Wanted: the wheel for the third reduction of a servo, 3.5:1, for 20,000 gearboxes a year. At stall it carries 1.19 N·m, or 170 N at its teeth, and it reverses constantly. It runs in grease.

Its driver stands 9 mm away and has 10 teeth, module 0.4, 20° pressure angle and shift +0.4.

The wheel is pressed on the end of a 12-tooth pinion, module 0.5, shift +0.4. Over the last 2.6 mm that pinion's teeth are shortened to 6.7 mm across, up to a shoulder. Take the shoulder as z = 0. The driver's full teeth reach from z = -0.55 to 2.55. The pinion's end face, at z = 2.6, runs against a bush and must remain the thrust face.

On the other side the output shaft, 6.9 mm across, turns 11 mm from the wheel's axis.

With 170 N on the teeth, face width and steel matter most. The wheel is 2.4 mm thick, which leaves the pinion standing 0.2 mm proud as the thrust face. Root stress is then 170 / (2.4 × 0.4 × 0.3) = 590 MPa. That calls for 16MnCr5, case-hardened so that the flanks resist wear.

Thirty-five teeth give 3.5:1 on 9 mm centres. The shift of -0.4 balances the driver's and brings the outside to 14.5 mm, about 0.3 mm clear of the output shaft. Backlash of 0.02 mm comes off this wheel.

The hole is broached to the pinion's shortened teeth, 0.01 mm tight. All twelve share the torque, so the wheel can't slip even if hardening eases the press. A shallow cone at one face centres the pinion. Turning, broaching and hobbing all suit a plain flat disc.

CAD program (FreeCAD, mm):

```python
"""Third wheel, drawn upside down: the coned face, at z = 2.4 here, meets the pinion's shoulder, and z = 0 is the face toward the bush."""

import math
import FreeCAD as App
import Part
from FreeCAD import Vector

PRESSURE_ANGLE, SHIFT = 20, 0.4
THIRD_WHEEL = (0.4, 35, -SHIFT, 0.02)
THIRD_PINION = (0.5, 12, SHIFT, 0)
THIRD_FACE = 2.4
THIRD_STUB = (6.7, 5.1)
STUB_PRESS, EDGE = 0.01, 0.1


def drill_point(d):
    """Length of a 118 degree drill's point."""
    return d / 2 / math.tan(math.radians(59))


def tip_diameter(gear):
    module, teeth, shift, _ = gear
    return module * (teeth + 2 + 2 * shift)


def toothed(gear):
    """Outline of a spur gear, with a gap on +X."""
    module, teeth, shift, thinned = gear
    angle = math.radians(PRESSURE_ANGLE)
    base, tip = module * teeth / 2 * math.cos(angle), tip_diameter(gear) / 2
    root, foot = tip - 2.25 * module, tip - 2 * module
    pitch = 2 * math.pi / teeth

    def half_tooth(r):
        roll = math.acos(base / max(r, base))
        return (math.pi / 2 + 2 * shift * math.tan(angle) - thinned / module) / teeth + math.tan(angle) - angle - math.tan(roll) + roll

    def polar(r, a):
        return Vector(r * math.cos(a), r * math.sin(a), 0)

    def spline(points):
        curve = Part.BSplineCurve()
        curve.interpolate(points)
        return curve.toShape()

    radii = [foot + (tip - foot) * k / 4 for k in range(5)]
    edges = []
    for k in range(teeth):
        middle = (k + 0.5) * pitch
        rising, falling = ([polar(r, middle + side * half_tooth(r)) for r in radii] for side in (-1, 1))
        falling.reverse()
        edges.append(spline(rising))
        edges.append(Part.Arc(rising[-1], polar(tip, middle), falling[0]).toShape())
        edges.append(spline(falling))
        edges.append(Part.Arc(falling[-1], polar(root, middle + pitch / 2), polar(foot, middle + pitch - half_tooth(foot))).toShape())
    return Part.Face(Part.Wire(edges))


def stub_hole(pinion, stub, depth):
    """The toothed hole in a wheel that takes its pinion's shortened teeth, tight on their tips and flanks."""
    teeth = toothed((*pinion[:3], STUB_PRESS)).extrude(Vector(0, 0, depth))
    return teeth.common(Part.makeCylinder((stub[0] - STUB_PRESS) / 2, depth))


def stub_lead_in(stub, top):
    """The cone at the mouth of that hole, which centres the pinion for the press."""
    mouth = stub[0] + EDGE
    depth = drill_point(mouth - 2 * EDGE)
    return Part.makeCone(EDGE, mouth / 2, depth, Vector(0, 0, top - depth))


gear = THIRD_WHEEL
face = THIRD_FACE
own_pinion = THIRD_PINION
stub = THIRD_STUB

wheel = toothed(gear).extrude(Vector(0, 0, face))
wheel = wheel.cut(stub_hole(own_pinion, stub, face))
wheel = wheel.cut(stub_lead_in(stub, face))

result = wheel
Part.show(result)
```
